People look first at this cover, the front half of a humanoid's head, which should read as a calm human face in silver. Measured from the neck's turning axis at the height where the head turns, it is held to a bar whose front lies 46 mm forward, by 2.9 mm tapping screws from behind at 36 mm to each side, 12 mm up, and in the middle, 55 mm up; two camera barrels, 17.2 mm wide and 10.2 mm high, reach 65 mm forward at 30 mm to each side, 34 mm up. The back half meets it in the plane of the axis, a disc with a 33.8 mm spigot closes each ear 71 mm out and 44 mm up, and the head turns 100 degrees each way over a round neck, 47 mm in radius at the top and 35 mm from 60 mm down; 300 a year, indoors.

A sculpted surface with fixings behind it, made 300 times a year, suits injection moulding. PC-ABS is tough and takes the silver paint.

The wall is about 2 mm square to the surface, on steep features too. An inside that merely repeated them 2 mm further back along the pull would leave about 1 mm on the nose's sides and 0.7 mm under its tip, too thin to fill and hold reliably, so it is set back further there. The whole shell draws straight forward. Its sides have draft, and so do chin and crown. The features are smooth swellings and hollows on that surface: a nose up to 21 mm high, eye sockets about 5 mm deep, brows, cheeks, lips and chin. None folds under itself, so the mould needs no slides for them.

Three posts with 2.5 mm pilot holes stand on the bar, so no screw shows in front. The middle post is nearly 32 mm long: a pilot only 24 mm deep would leave its last 8 mm solid, and 6.7 mm thick behind a 2 mm wall, which would show as a sink mark in the painted forehead. So the pilots run on to the wall and 0.6 mm into it, as does a groove round the root of each post. That leaves a ring about 2.4 mm thick at the middle post's root. It is still twice the 1.2 mm, 60% of the wall, that is usual against sink marks, so a faint one may remain: the forehead of the first mouldings must be looked at in silver paint, and if a mark shows, it is filled and sanded before painting. The core pin for this pilot is slender, so it is a separate piece of the mould that can be changed. The eye openings are 18 x 11 mm ovals, 0.4 mm clear of the barrels all round. Half of a 34 mm hole at each ear takes the disc's spigot, and the disc hides the joint there. The jaw's lower edge slopes from the chin up to the joint with the back half, below the ear, which leaves the neck free when the head turns.

The part in CadQuery (millimetres):

```python
"""Face."""

import math
import cadquery as cq

LEFT, RIGHT = 1, -1
CROWN = 142
THIN_WALL = 2
DRAFT = 2
RIM_GAP = 0.2  # each half shell stands so far off the parting
HEAD_ROWS = [(-72, -30, 30, -50, 30, 2), (-64, -42, 42, -63, 36, 2), (-45, -53, 53, -69, 44, 2.1), (-20, -61, 61, -72, 54, 2.3), (10, -66, 66, -74, 67, 2.3),
             (45, -68, 68, -77, 78, 2.3), (CROWN, -68, 68, -79, 80, 2.2)]  # z, x, y
SKULL_DOME = 74
EYE, EAR = cq.Vector(30, -66, 34), cq.Vector(71, 0, 44)
JAW_LINE = [(-42, -76), (-26, -48), (-11, -20), (0, 2)]  # y, z
FEATURES = [(0, -6, 9, 7, 30, 21), (12, -9, 7, 5, 8, 7), (EYE.x - 2, EYE.z + 1, 17, 12, 9, -8), (EYE.x, EYE.z, 11, 5, 5, 3.5), (26, 50, 24, 6, 10, 2.5), (42, 6, 16, 20, 13, 3.5),
            (0, -31, 18, 4, 7, 4), (0, -41, 15, 6, 4, 4), (0, -36, 22, 3, 3, -1), (0, -61, 17, 8, 8, 5)]
EAR_DISC = (42, 4)
DISC_LAP = 4
CAMERA_BAR = (-46, -40, 43, 60)  # front, back, half width, top
FACE_POSTS = [(-36, 12), (36, 12), (0, 55)]
POST, POST_PILOT = 2.9, 2.5  # screw posts of the cover
PILOT_DEPTH = 40  # past the longest post, so that the wall ends every pilot
ROOT_GROOVE = (5.2, 0.6)  # round each post's root, against sink marks: outer radius, before draft, and depth


def sin(degrees):
    return math.sin(math.radians(degrees))


def cos(degrees):
    return math.cos(math.radians(degrees))


def rounded_corner(before, corner, after, radius):
    """Start, middle and end of the arc that rounds a corner."""
    here = cq.Vector(*corner)
    back, on = ((cq.Vector(*p) - here).normalized() for p in (before, after))
    half = back.getAngle(on) / 2
    start, end = (here + leg * (radius / math.tan(half)) for leg in (back, on))
    middle = here + (back + on).normalized() * (radius / math.sin(half) - radius)
    return [(p.x, p.y) for p in (start, middle, end)]


def half_section(row, slope, past, points):
    """(along, across, pull) points round the front half of a row, and the directions in which it leaves and meets the parting."""
    along, start, end, low, high, fullness = row
    middle, width, height = (start + end) / 2, (end - start) / 2, -low + past
    lean = min(slope * height, 0.6 * width)
    turns = [k * math.pi / 400 for k in range(401)]
    rise = [math.sin(t) ** (2 / fullness) if 0 < k < 400 else 0 for k, t in enumerate(turns)]
    fine = [((width - lean * r) * math.copysign(abs(math.cos(t)) ** (2 / fullness), math.cos(t)), height * r - past) for t, r in zip(turns, rise)]
    run = [0]
    for a, b in zip(fine, fine[1:]):
        run.append(run[-1] + math.dist(a, b))
    even = [fine[0]]
    for k in range(1, points):
        s = run[-1] * k / points
        i = sum(r <= s for r in run) - 1
        f = (s - run[i]) / (run[i + 1] - run[i])
        even.append([a + (b - a) * f for a, b in zip(fine[i], fine[i + 1])])
    even.append(fine[-1])
    pace = run[-1] / points / math.hypot(lean, height)
    ways = [(0, -lean * pace, -up * height * pace) for up in (1, -1)]
    return [(along, middle + a, -h) for a, h in even], ways


def dome(row, depth):
    """Rows that close the top over that depth, from below."""
    along, start, end, low, high, fullness = row
    middle, out = (start + end) / 2, []
    for f in (1, 0.99, 0.97, 0.93, 0.87, 0.8, 0.7, 0.6, 0.5, 0.4, 0.3, 0.2, 0.12):
        out.append((along - depth * (1 - math.sqrt(1 - f * f)), middle + (start - middle) * f, middle + (end - middle) * f, low * f, high * f, fullness))
    return out


def even_rows(rows, pace):
    """Rows at even steps, on curves that pass through the given ones and never overshoot them."""
    steps = [math.hypot(b[0] - a[0], max(abs(v - u) for u, v in zip(a[1:5], b[1:5]))) for a, b in zip(rows, rows[1:])]
    rates = [[(v - u) / h for u, v in zip(a, b)] for a, b, h in zip(rows, rows[1:], steps)]
    slopes = [rates[0], *([2 * p * q / (p + q) if p * q > 0 else 0 for p, q in zip(a, b)] for a, b in zip(rates, rates[1:])), rates[-1]]
    out, count = [], max(round(sum(steps) / pace), 8)
    for i in range(count):
        s, k = i * sum(steps) / (count - 1), 0
        while k < len(steps) - 1 and s > steps[k]:
            s, k = s - steps[k], k + 1
        t, h = s / steps[k], steps[k]
        out.append([(1 + 2 * t) * (1 - t) ** 2 * a + t * (1 - t) ** 2 * h * p + t * t * (3 - 2 * t) * b + t * t * (t - 1) * h * q
                    for a, b, p, q in zip(rows[k], rows[k + 1], slopes[k], slopes[k + 1])])
    return out


def neighbours(rows):
    return [(rows[max(k - 1, 0)], rows[min(k + 1, len(rows) - 1)]) for k in range(len(rows))]


def laid_rows(rows, wall, pace):
    """The rows of the outside, or of the room a wall further in."""
    rows = [(r[0], *(r[i] + wall * min(math.hypot(1, (b[i] - a[i]) / (b[0] - a[0])), 3) * (1 if i % 2 else -1) for i in range(1, 5)), r[5])
            for r, (a, b) in zip(rows, neighbours(rows))]
    chin, *between, crown = rows
    chin = (chin[0] + wall, *chin[1:])
    crown = (crown[0] - wall, *crown[1:])
    return even_rows([chin, *between, *dome(crown, SKULL_DOME - wall)], pace)


def skin(rows, wall, relief, pace=3.5, points=40):
    """The front half of a smooth body through the rows; with a wall, the room inside it, which reaches 1 past the parting."""
    def placed(p):
        along, across, pull = p
        return cq.Vector(across, pull, along)

    rows, sections = laid_rows(rows, wall, pace), []
    for row, (a, b) in zip(rows, neighbours(rows)):
        steep = min(math.hypot(1, max(abs(b[1] - a[1]), abs(b[2] - a[2])) / (b[0] - a[0])), 3)
        spots, ways = half_section(row, steep * sin(DRAFT), 1 if wall else 0, points)
        spots[1:-1] = [(s, t, h - relief(s, t)) for s, t, h in spots[1:-1]]
        slant = -sin(1) * (rows[0][0] + rows[-1][0] - 2 * row[0]) / (rows[-1][0] - rows[0][0])  # draft on chin and crown
        spots, ways = ([(s + slant * h, t, h) for s, t, h in group] for group in (spots, ways))
        curve = cq.Edge.makeSpline([placed(p) for p in spots], tangents=[placed(w) for w in ways],
                                   parameters=[float(k) for k in range(points + 1)], scale=False)
        sections.append(cq.Wire.assembleEdges([curve, cq.Edge.makeLine(placed(spots[-1]), placed(spots[0]))]))

    # the curved side of the loft, closed by flat faces at the parting, chin and crown
    outside = max(cq.Solid.makeLoft(sections).Faces(), key=lambda face: face.Area())
    rims = sorted(outside.Edges(), key=lambda edge: -edge.positionAt(0.5).y)
    chords = [cq.Edge.makeLine(edge.startPoint(), edge.endPoint()) for edge in rims[2:]]
    flats = [cq.Face.makeFromWires(cq.Wire.assembleEdges([edge, chord])) for edge, chord in zip(rims[2:], chords)]
    parting = cq.Face.makeFromWires(cq.Wire.assembleEdges(rims[:2] + chords))
    return cq.Solid.makeSolid(cq.Shell.makeShell([outside, *flats, parting])).fix()


def rod(x, z, length, radius, taper):
    """A cone that stands on the frame, points forward and widens by the angle."""
    return cq.Workplane(obj=cq.Solid.makeCone(radius, radius + length * sin(taper) / cos(taper), length,
                                              cq.Vector(x, CAMERA_BAR[0], z), cq.Vector(0, -1, 0)))


def face_relief(z, x):
    return sum(height * math.exp(-((x - side * at) / width) ** 2 - ((z - level) / (above if z > level else below)) ** 2)
               for at, level, width, below, above, height in FEATURES for side in ((LEFT, RIGHT) if at else (LEFT,)))


def room_relief(z, x):
    """The features on the inside, as a ball of the wall's thickness leaves them when it rolls along the outside: steep places keep their wall.
    The ball is a little wide across, where the curves have fewer points."""
    return min(face_relief(z + THIN_WALL * sin(b) * sin(a), x + 1.3 * THIN_WALL * sin(b) * cos(a)) + THIN_WALL * (1 - cos(b))
               for b in range(0, 90, 15) for a in range(0, 360, 30))


def head_body(wall):
    body = skin(HEAD_ROWS, wall, room_relief if wall else face_relief)
    rim, reach = EAR_DISC[0] / 2 + 5 - wall, EAR.x - wall
    ears = (
        cq.Workplane("XY", origin=(0, 0, EAR.z))
        .polyline([(-reach - 0.9, 0), (-reach, rim), (-reach + 14, rim + 6), (reach - 14, rim + 6), (reach, rim), (reach + 0.9, 0)])
        .close()
        .revolve(360, (0, 0, 0), (1, 0, 0))
    )
    front = cq.Workplane("XY", origin=(0, -100, EAR.z)).box(600, 101 if wall else 100, 600, centered=(True, False, True))
    return cq.Workplane(obj=body).union(ears.intersect(front)).translate((0, -RIM_GAP, 0))


# the room inside, with the screw posts left standing
room = head_body(THIN_WALL)
radius, depth = ROOT_GROOVE
deeper = room.translate((0, -depth, 0))
for x, z in FACE_POSTS:  # the groove narrows into the wall, so that the core draws
    room = room.union(rod(x, z, 90, radius, -0.8).intersect(deeper))
for x, z in FACE_POSTS:
    room = room.cut(rod(x, z, 90, POST, 0.8).cut(rod(x, z, PILOT_DEPTH, POST_PILOT / 2, -0.6)))

# openings run out to the parting
lower = rounded_corner(*JAW_LINE[:3], 60)
upper = rounded_corner(*JAW_LINE[1:], 60)
jaw = (
    cq.Workplane("YZ", origin=(-100, 0, 0))
    .moveTo(*JAW_LINE[0])
    .lineTo(*lower[0])
    .threePointArc(lower[1], lower[2])
    .lineTo(*upper[0])
    .threePointArc(upper[1], upper[2])
    .lineTo(*JAW_LINE[-1])
    .lineTo(5, JAW_LINE[-1][1] + 10)
    .lineTo(5, JAW_LINE[0][1])
    .close()
    .extrude(200)
)
ears = cq.Workplane("YZ", origin=(-100, 0, EAR.z)).circle(EAR_DISC[0] / 2 - DISC_LAP).extrude(200)

# windows are formed from outside
eyes = (
    cq.Workplane("XZ", origin=(0, -50, 0))
    .pushPoints([(side * EYE.x, EYE.z) for side in (LEFT, RIGHT)])
    .ellipse(9, 5.5)
    .extrude(40)
)

result = head_body(0).cut(room).cut(jaw).cut(ears).cut(eyes)
```
